An upright wall in a 60° bay of a spinning satellite carries electronic boxes on its outward face, 480 mm from the spin axis. Heights are from the deck; x is from the bay's middle. All sizes are in mm.

- Boxes, M4 fixings (x pitch × height pitch): 158 × 118 at x 135, heights 263 and 473; 136 × 176 at x −130, height 303; 206 × 86 at x −105, height 473. Together 10 kg, under 12 g upright and 6.5 g outward.
- Side ribs: parallel to the radial planes at ±30°, one face 12.5 outside its plane at +x, the other 14 inside at −x. Six 4.1 holes each, 572 from the axis, from height 53 at 140 pitch.
- Deck and upper ring, 813 apart: 4.1 holes at x ±65 and ±195, 493 from the axis.
- A 16 mm honeycomb and foil are bonded behind.
- Cables, up to 5 mm thick with grommets, pass at height 133, x −90 and 177.
- Hands must reach behind, above the boxes.
- Four a year.

With honeycomb behind it, the face needs little thickness: 0.91 mm of 5052-H32, which folds without cracking. It is laser cut and bent into a shallow pan, so its own flanges reach all four neighbours and no brackets are needed.

The side flanges are bent through 60° to lie flat on the ribs. Because the ribs are offset, one flange is 22 mm long and the other 37 mm; both end 10 mm beyond the rivet line. The upper and lower flanges are 24 mm. All stop short of the corners, so the bends never meet.

At 12 g the boxes pull with 10 × 12 × 9.81 = 1.18 kN. This pull is upright, and the thin upper and lower flanges would bend before their rivets took much of it, so only the 12 rivets in the ribs are counted: about 98 N each. The sheet round a rivet bears 4 × 0.91 × 193 = 0.70 kN before it yields, so they hold. Box holes are 4.5 mm, and the cable holes 24 mm for grommets. A 300 × 180 mm hatch with 40 mm corners, centred 673 mm above the deck, lets a hand reach the screws behind. Left as the laser cuts it, its edge would be sharp and would cut the arm that goes through, so the hatch's front edge has a 0.2 mm break. The cut honeycomb and foil behind it are as sharp: once they are bonded, low-outgassing glass-cloth tape goes over them all round the hatch, folded 10 mm on to the back of the foil. The honeycomb's outer edges stay open, to let its air out during the ascent.

The model, in CadQuery:

```python
"""Control wall. X runs along it from the bay's middle, Y up from its mid-height, Z outward from the back of the sheet.
The heights of sites, cables, hatches and rivets are given from a level 557.21 below the deck's upper face."""

from math import cos, radians, sin, tan
import cadquery as cq

T_COVER = 0.91
T_SKIN = 1.21
T_FRAME = 1.52
T_WALL = T_COVER
T_DECK = T_SKIN
CLEAR = {3: 3.4, 4: 4.5, 5: 5.5, 8: 9}
RIVET_HOLE = 4.1
BREAK = 0.2  # on the cut edges of sheet that a hand meets
Z_DECK = 556
Z_AFT = 1370
Z_FLOOR = Z_DECK + T_DECK  # the face that the equipment stands on
BAY = 60
BRACE_H = Z_AFT - Z_FLOOR
BRACE_POST = 572
LEG, LEG_HOLE, LEG_GAP = 24, 14, 26  # a flange's height, its hole line, and where it stops short of a corner
BRACE_RIVETS_Z = [610 + 140 * k for k in range(6)]
WALL_R = 480
WALL_LAP = 10
WALL_GAP = 30
WALL_RIVETS = (-195, -65, 65, 195)
HATCH_W, HATCHES = 300, ((1230, 180), (690, 150))  # middle and height; this wall has only the first
Z_WALL = (Z_FLOOR + Z_AFT) / 2
DESPIN_SITE, POWER_SITE, TRANSPONDER_SITE, BATTERY_SITE = (135, 820), (135, 1030), (-130, 860), (-105, 1030)
CASE_SCREWS = (158, 118)
CASE_SOCKETS = (-42, 0, 42)
TRANSPONDER = (160, 200, 80)
BATTERY = (230, 110, 100)
UNIT_INSET = 12
TRANSPONDER_PORTS = (-40, 0, 40)
Z_CROSSING = 690
CABLE_HOLE = 24


def polar(r, at):
    return cq.Vector(r * cos(radians(at)), r * sin(radians(at)), 0)


def grid(site, x, y):
    return [(site[0] + i * x / 2, site[1] + j * y / 2) for i in (-1, 1) for j in (-1, 1)]


def feet(site, size):
    return grid(site, size[0] - 2 * UNIT_INSET, size[1] - 2 * UNIT_INSET)


def flange(a, b, leg, t, angle=90):
    """A leg folded up from the edge a to b of a plate that lies to its left; inside radius t."""
    a, b = cq.Vector(*a), cq.Vector(*b)
    run = b - a
    centre, straight = cq.Vector(0, 2 * t, 0), leg - 2 * t * tan(radians(angle / 2))
    return (
        cq.Workplane(cq.Plane(a, xDir=(run.y, -run.x, 0), normal=-run))
        .moveTo(0, 0)
        .threePointArc(centre + polar(2 * t, angle / 2 - 90), centre + polar(2 * t, angle - 90))
        .polarLine(straight, angle)
        .polarLine(t, angle + 90)
        .polarLine(straight, angle + 180)
        .threePointArc(centre + polar(t, angle / 2 - 90), (0, t))
        .close()
        .extrude(-run.Length)
    )


def brace_place(at):
    """The plane of a brace, seen from the wall: X points outward, Y up."""
    c, s = cos(radians(at)), sin(radians(at))
    return cq.Plane((LEG_HOLE * c, -BRACE_H / 2, -LEG_HOLE * s - WALL_BACK), xDir=(s, 0, c), normal=(-c, 0, s))


POST_FIXINGS = [(BRACE_POST, z - Z_FLOOR) for z in BRACE_RIVETS_Z]
WALL_CABLES = [(DESPIN_SITE[0] + CASE_SOCKETS[2], Z_CROSSING), (TRANSPONDER_SITE[0] + TRANSPONDER_PORTS[2], Z_CROSSING)]
DESPIN_FIXINGS, POWER_FIXINGS = (grid(site, *CASE_SCREWS) for site in (DESPIN_SITE, POWER_SITE))
CONTROL_FIXINGS = feet(TRANSPONDER_SITE, TRANSPONDER) + feet(BATTERY_SITE, BATTERY)
WALL_SCREWS = DESPIN_FIXINGS + POWER_FIXINGS + CONTROL_FIXINGS
WALL_BACK, WEDGE = WALL_R - T_WALL, radians(BAY / 2)
BRACE_FACES = {1: LEG_HOLE - T_FRAME, -1: -LEG_HOLE}  # how far each brace's face lies beyond the bay's edge
WALL_EDGES = {side: side * (face + WALL_BACK * sin(WEDGE)) / cos(WEDGE) for side, face in BRACE_FACES.items()}

t, y, angle = T_WALL, BRACE_H / 2 - 2 * T_WALL, 90 - BAY / 2
x = {side: edge - side * 2 * t * tan(radians(angle / 2)) for side, edge in WALL_EDGES.items()}

pan = cq.Workplane("XY").polyline([(x[-1], -y), (x[1], -y), (x[1], y), (x[-1], y)]).close().extrude(t)

hatch_y, hatch_h = HATCHES[0][0] - Z_WALL, HATCHES[0][1]
hatch = (
    cq.Workplane("XY", origin=(0, hatch_y, 0))
    .rect(HATCH_W, hatch_h)
    .extrude(t)
    .edges("|Z")
    .fillet(40)
)
hatch_rim = cq.selectors.BoxSelector(
    (-HATCH_W / 2 - 1, hatch_y - hatch_h / 2 - 1, t / 2),
    (HATCH_W / 2 + 1, hatch_y + hatch_h / 2 + 1, 2 * t),
    boundingbox=True,
)
# an arm goes through; the layers behind are taped over after bonding
pan = pan.cut(hatch).edges(hatch_rim).chamfer(BREAK)

pan = pan.cut(
    cq.Workplane("XY", origin=(0, -Z_WALL, 0))
    .pushPoints(WALL_SCREWS)
    .circle(CLEAR[4] / 2)
    .pushPoints(WALL_CABLES)
    .circle(CABLE_HOLE / 2)
    .extrude(t)
)

for side, face in BRACE_FACES.items():
    leg = BRACE_POST + WALL_LAP - (WALL_BACK + face * sin(WEDGE)) / cos(WEDGE)
    pan = pan.union(flange((x[side], -side * (y - LEG_GAP)), (x[side], side * (y - LEG_GAP)), leg, t, angle))
    pan = pan.union(flange((x[side] - side * WALL_GAP, side * y), (x[-side] + side * WALL_GAP, side * y), LEG, t))
    pan = pan.cut(
        cq.Workplane(brace_place(side * BAY / 2))
        .pushPoints(POST_FIXINGS)
        .circle(RIVET_HOLE / 2)
        .extrude(4, both=True)
    )
    pan = pan.cut(
        cq.Workplane("XZ", origin=(0, side * BRACE_H / 2, 0))
        .pushPoints([(along, LEG_HOLE) for along in WALL_RIVETS])
        .circle(RIVET_HOLE / 2)
        .extrude(2 * t, both=True)
    )

result = pan
```
